This is the pressure-bearing shell of a submersible's crew hatch. The crew open the hatch by hand with a spring's help, so weight counts.

- It stands on a flat seat ring, 480 mm inside and 580 mm outside. Datum: the ring's upper face and axis.
- At the top, on the axis, it takes a boss of 110 mm diameter for the locking spindle.
- Room above the ring: 180 mm to the shell's highest point, so that the open hatch clears the sail.

The sea presses on the outside with 20.1 MPa at 2,000 m, and 25.1 MPa at the proof test. The ring's seat and the boss's bore are finished last, once the hatch is in one piece. Two hatches a year.

A flat lid of this size, at 517 MPa in bending, would be 265 x √(1.24 x 20.1 / 517) = 58 mm thick and weigh 100 kg. A dished head carries the load mostly in compression and weighs about 41 kg, with 2 kg more of weld metal in its bevels.

The head is 20 mm thick with a crown of 480 mm inside radius: 20.1 x 490 / (2 x 20) = 246 MPa. The 45 mm knuckle adds bending, which must be measured at the proof.

I choose 42CrMo4, spun warm over a mandrel. It is welded soft to ring and boss, then the hatch is quenched and tempered as one to 690 MPa yield. Spinning needs only one form for two heads a year.

The inside diameter of 500 mm puts the 20 mm wall near the middle of the ring, with a short straight skirt for the weld. Overall height is 121 mm, to the rim of the bevelled hole. The 110 mm hole takes the boss.

Between square edges a weld does not get through 20 mm of steel: the unfused root could crack in the quench or under the sea's pressure. So the skirt's edge and the hole's each have a 45° bevel from the outside that leaves a 3 mm root face; the root is then gouged and sealed from the inside. At the ring the bevel climbs 17 mm, past the 10 mm skirt and onto the knuckle.

CAD program (CadQuery, mm):

```python
"""Hatch dome, drawn upside down: z = 0 is the inside of its apex, and its edge, which stands on the ring's upper face, lies at z = 106.3."""

import math
import cadquery as cq

DOME_T, DOME_BORE, DOME_CROWN, DOME_KNUCKLE, DOME_SKIRT = 20, 500, 480, 45, 10
BOSS_D = 110
ROOT_FACE = 3  # what the 45 degree weld bevels leave of both edges, on the inside


def leg(hypotenuse, side):
    return math.sqrt(hypotenuse**2 - side**2)


knuckle_r = DOME_BORE / 2 - DOME_KNUCKLE
knuckle_z = DOME_CROWN - leg(DOME_CROWN - DOME_KNUCKLE, knuckle_r)
sweep = math.asin(knuckle_r / (DOME_CROWN - DOME_KNUCKLE))
CROWN_CENTER, KNUCKLE_CENTER = (0, DOME_CROWN), (knuckle_r, knuckle_z)

DOME_H = knuckle_z + DOME_SKIRT
EDGE_ROOT_R = DOME_BORE / 2 + ROOT_FACE  # where the skirt's bevel starts, at z = DOME_H
HOLE_ROOT_Z = DOME_CROWN - leg(DOME_CROWN, BOSS_D / 2) - ROOT_FACE  # where the hole's bevel starts, at the boss


def crown_end(t):
    """Where the crown meets the knuckle, t off the mandrel."""
    return ((DOME_CROWN + t) * math.sin(sweep), DOME_CROWN - (DOME_CROWN + t) * math.cos(sweep))


def arc_middle(center, radius, start, end):
    x = start[0] + end[0] - 2 * center[0]
    z = start[1] + end[1] - 2 * center[1]
    length = math.hypot(x, z)
    return (center[0] + radius * x / length, center[1] + radius * z / length)


def bevel_end(root, center, radius):
    """Where a 45 degree bevel from this root, outward and down, leaves the steel through an arc."""
    x, z = root[0] - center[0], root[1] - center[1]
    run = (z - x + math.sqrt(2 * radius**2 - (x + z) ** 2)) / 2
    return (root[0] + run, root[1] - run)


# The weld bevels open outward
hole_root = (BOSS_D / 2, HOLE_ROOT_Z)
edge_root = (EDGE_ROOT_R, DOME_H)
hole_bevel = bevel_end(hole_root, CROWN_CENTER, DOME_CROWN + DOME_T)
edge_bevel = bevel_end(edge_root, KNUCKLE_CENTER, DOME_KNUCKLE + DOME_T)

hole_edge = (BOSS_D / 2, HOLE_ROOT_Z + ROOT_FACE)
skirt_start = (DOME_BORE / 2, knuckle_z)
inside, outside = crown_end(0), crown_end(DOME_T)

result = (
    cq.Workplane("XZ")
    .moveTo(*hole_edge)
    .threePointArc(arc_middle(CROWN_CENTER, DOME_CROWN, hole_edge, inside), inside)
    .threePointArc(arc_middle(KNUCKLE_CENTER, DOME_KNUCKLE, inside, skirt_start), skirt_start)
    .lineTo(DOME_BORE / 2, DOME_H)
    .lineTo(*edge_root)
    .lineTo(*edge_bevel)
    .threePointArc(arc_middle(KNUCKLE_CENTER, DOME_KNUCKLE + DOME_T, edge_bevel, outside), outside)
    .threePointArc(arc_middle(CROWN_CENTER, DOME_CROWN + DOME_T, outside, hole_bevel), hole_bevel)
    .lineTo(*hole_root)
    .close()
    .revolve(360, (0, 0), (0, 1))
)
```
